Needed: the right wall of a screw hopper. Screws that are poured in on this side, or thrown over a shaking rail in the middle, must slide back to the rail and across it into the trough beyond. x runs right from the rail's middle, y from the hopper's middle, z up from the deck.
- Screws: steel, M3 x 10, up to 600 in one filling, 4.4 N in all.
- Rail: right flank at x = 4.65, top at z = 103.5. It swings up to 0.3 mm along its length and may not be touched.
- A turning brush of 22.3 mm radius has its axis at x = 0, z = 128.5.
- End walls, 1.5 mm thick, inner faces at y = ±50, permanently joined to this part.
- The roof's filling opening ends at x = 70. The roof and a beam under it leave room up to z = 177; the hood's side is at x = 89.5.
- 1,200 a year, indoors.

The chute is a slope with an upright wall, so one bend in 1.5 mm sheet makes it. I laser-cut it from stainless 304, which sliding screws can't strip of a coat, and passivate it after welding.

It falls by 30 degrees. The slope of 0.58 is about twice the friction of steel on steel, and the bristles' tips still pass 1.1 mm above the sheet. At 40 degrees they would scrape it.

The lower edge is the delicate place. Its upper corner lies at z = 104.5, 1 mm above the rail, so screws step down and never meet an edge. It stays 0.5 mm from the rail's flank: the rail swings past without touching, and the gap is far narrower than a 3 mm shank.

The upright's inner face is at x = 76.5, 6.5 mm outside the filling opening, and it ends at z = 168, below the roof. Each end has two tabs, 10 mm wide, which fix the slope's place in the end walls before it is welded.

CAD program (build123d, mm):

```python
"""Hopper chute."""

import math
from build123d import *

SHEET = 1.5
RAIL_TOP = 103.5  # above the deck
HOPPER_L = 100
HOPPER_X = 78
HOPPER_H = 168
WALL_IN, WALL_OUT = HOPPER_L / 2, HOPPER_L / 2 + SHEET
TAB_W = 10
LINK_GUARD_Z = (1, 80)
RAIL_ROOM = 5.2
FLOOR_SLOPE, CHUTE_SLOPE, FLOOR_LOW, SKIRT_LOW = 25, 30, 53.5, 41
LIFT_T = 6
LIFT_PLAY = 0.5
LIFT_BACK = -RAIL_ROOM - SHEET - LIFT_PLAY
LIFT_FACE = LIFT_BACK - LIFT_T
X = Vector(1, 0, 0)
Y = Vector(0, 1, 0)
Z = Vector(0, 0, 1)


def across(axis, at=0):
    """The sketch plane across an axis: (y, z) for x, (x, z) for y, (x, y) for z."""
    return {"x": Plane.YZ.offset(at), "y": Plane.XZ.offset(-at), "z": Plane.XY.offset(at)}[axis]


def pull(sketch, axis, span, mode=Mode.ADD):
    extrude(sketch.sketch, amount=span[1] - span[0], dir={"x": X, "y": Y, "z": Z}[axis], mode=mode)


def cornered(corners):
    """Draws an outline of corners (u, v) or (u, v, radius)."""
    Polygon(*[c[:2] for c in corners], align=None)
    for u, v, radius in (c for c in corners if len(c) == 3):
        fillet(vertices().sort_by_distance((u, v, 0))[0], radius)


def prism(axis, span, corners, mode=Mode.ADD):
    """An outline of corners, along an axis."""
    with BuildSketch(across(axis, span[0])) as outline:
        cornered(corners)
    pull(outline, axis, span, mode)


def folded(axis, span, line, t, bend=None):
    """Bent sheet along an axis: line is one of its faces, and the metal lies to its left."""
    bend = bend or t
    points = [Vector(*p) for p in line]
    ways = [(b - a).normalized() for a, b in zip(points, points[1:])]
    lefts = [Vector(-w.Y, w.X) for w in ways]
    near, far = [line[0]], [tuple(points[0] + lefts[0] * t)[:2]]
    for point, a, b in zip(points[1:], lefts, lefts[1:]):
        inward = a.cross(b).Z > 0
        other = point + (a + b) * (t / (1 + a.dot(b)))
        near.append((point.X, point.Y, bend + t * inward))
        far.append((other.X, other.Y, bend + t * (not inward)))
    prism(axis, span, [*near, line[-1], tuple(points[-1] + lefts[-1] * t)[:2], *far[::-1]])


def rise(run, angle):
    return run * math.tan(math.radians(angle))


CHUTE_LOW = (RAIL_ROOM + 0.7, RAIL_TOP - 0.3)
CHUTE_HIGH = CHUTE_LOW[1] + rise(HOPPER_X - CHUTE_LOW[0], CHUTE_SLOPE)
TROUGH_LIP = LIFT_FACE - LIFT_PLAY - SHEET
TABS = {  # a point of the sheet's face, its heading there with the metal to the left, and how far along the tab begins
    "Hopper trough": [((-HOPPER_X, HOPPER_H), -90, 8), ((TROUGH_LIP, FLOOR_LOW), -FLOOR_SLOPE, -15)],
    "Hopper chute": [(CHUTE_LOW, CHUTE_SLOPE, 14), ((HOPPER_X, HOPPER_H), 90, -16)],
    "Lift wall": [((-RAIL_ROOM, SKIRT_LOW), 90, along) for along in (14, 48)],
    "Link guard": [((-HOPPER_X, LINK_GUARD_Z[1]), -90, along) for along in (8, 55)],
}


def tabs(sheets, play=0, mode=Mode.ADD):
    """The tabs of these sheets, flush with the end walls; with play, their slots."""
    with BuildSketch(across("y", -WALL_OUT)) as outline:
        with Locations(*[Pos(*at) * Rot(0, 0, heading) * Pos(along + TAB_W / 2, SHEET / 2) for sheet in sheets for at, heading, along in TABS[sheet]]):
            Rectangle(TAB_W + 2 * play, SHEET + 2 * play)
    pull(outline, "y", (-WALL_OUT, WALL_OUT), mode)


with BuildPart() as chute:
    folded("y", (-WALL_IN, WALL_IN), [CHUTE_LOW, (HOPPER_X, CHUTE_HIGH), (HOPPER_X, HOPPER_H)], SHEET)
    tabs(["Hopper chute"])

result = chute.part
```
